Design the motor pinion of a robot's slew drive, running in grease at up to 3,000 rpm with 19 N m at peak. It drives an 88-tooth spur gear of module 2, 20° and 24 mm face at 110 mm centres. The motor shaft is 22 mm across with a 6 x 6 x 25 mm key that stands 2.5 mm proud, and has 47 mm of length beyond its shoulder. The gear's face spans 22 to 46 mm from that shoulder. An M8 screw and a washer on the shaft's end must clamp the pinion against the shoulder. The pocket around it is 56 mm across. The yearly need is 100.

The centre distance fixes 22 teeth: 2 x (88 + 22) / 2 = 110 mm. The tips are then 48 mm across and clear the pocket by 4 mm.

The peak tooth force is 19 / 0.022 = 860 N. That is modest, but the pinion turns four times for each turn of its gear and wears first. I hob it from 16MnCr5, case-harden it and grind the bore.

The teeth are 28 mm wide, 2 mm past the gear on each side, so small errors in height cost no contact. They sit at the shaft's free end. A plain 36 mm hub fills the distance to the shoulder; it lies below the 39 mm root circle, so the hob runs out freely over it.

The whole length is 48 mm, 1 mm more than the shaft, so the washer presses on the pinion and not on the shaft. The keyway is 2.8 mm deep and leaves 5.7 mm of steel below the teeth.

The part in CadQuery (millimetres):

```python
"""Slew pinion: its toothed free end lies on z = 0, and its hub meets the motor shaft's shoulder at z = 48."""

import math
import cadquery as cq

EDGE = 0.5  # lead-in chamfer
KEY_W, KEY_IN_HUB = 6, 2.8
SHAFT = 22
MODULE, TEETH, FACE, HUB, LENGTH = 2, 22, 28, 36, 48
PRESSURE_ANGLE, BACKLASH = 20, 0.1
TIP_D = MODULE * (TEETH + 2)


def toothed():
    """An involute spur gear with a tooth on +x."""
    pitch_r = MODULE * TEETH / 2
    base, tip, root = pitch_r * math.cos(math.radians(PRESSURE_ANGLE)), pitch_r + MODULE, pitch_r - 1.25 * MODULE
    blend, step = 0.42 * MODULE, 2 * math.pi / TEETH

    def involute(r):
        angle = math.acos(min(base / r, 1))
        return math.tan(angle) - angle

    def half(r):
        return step / 4 - BACKLASH / (2 * pitch_r) + involute(pitch_r) - involute(r)

    low, mid = root + blend, pitch_r - 0.3 * MODULE
    flank = [(root, half(low) + blend / root), (root + 0.3 * blend, half(low) + 0.3 * blend / root)]
    flank += [(r, half(r)) for r in (low, (low + mid) / 2, mid, (mid + tip) / 2, tip)]
    tooth = [(r, -a) for r, a in flank] + [(tip, 0)] + flank[::-1] + [(root, step / 2)]
    points = [(r * math.cos(a + k * step), r * math.sin(a + k * step)) for k in range(TEETH) for r, a in tooth]
    points.append(points[0])

    outline = cq.Workplane("XY").moveTo(*points[0])
    for k in range(1, len(points), 2):
        outline = outline.threePointArc(points[k], points[k + 1])
    return outline.close().extrude(FACE)


gear_blank = (
    cq.Workplane("XY")
    .circle(TIP_D / 2)
    .extrude(FACE)
    .faces(">Z")
    .edges()
    .chamfer(EDGE)
    .faces(">Z")
    .workplane()
    .circle(HUB / 2)
    .extrude(LENGTH - FACE)
    .faces(">Z")
    .workplane()
    .hole(SHAFT)
    .faces("<Z or >Z")
    .edges()
    .chamfer(EDGE)
)

gaps = cq.Workplane("XY").circle(TIP_D).extrude(FACE).cut(toothed())
hub_keyway = cq.Workplane("XY").box(SHAFT / 2 + KEY_IN_HUB, KEY_W, LENGTH, centered=(False, True, False))

result = gear_blank.cut(gaps).cut(hub_keyway)
```
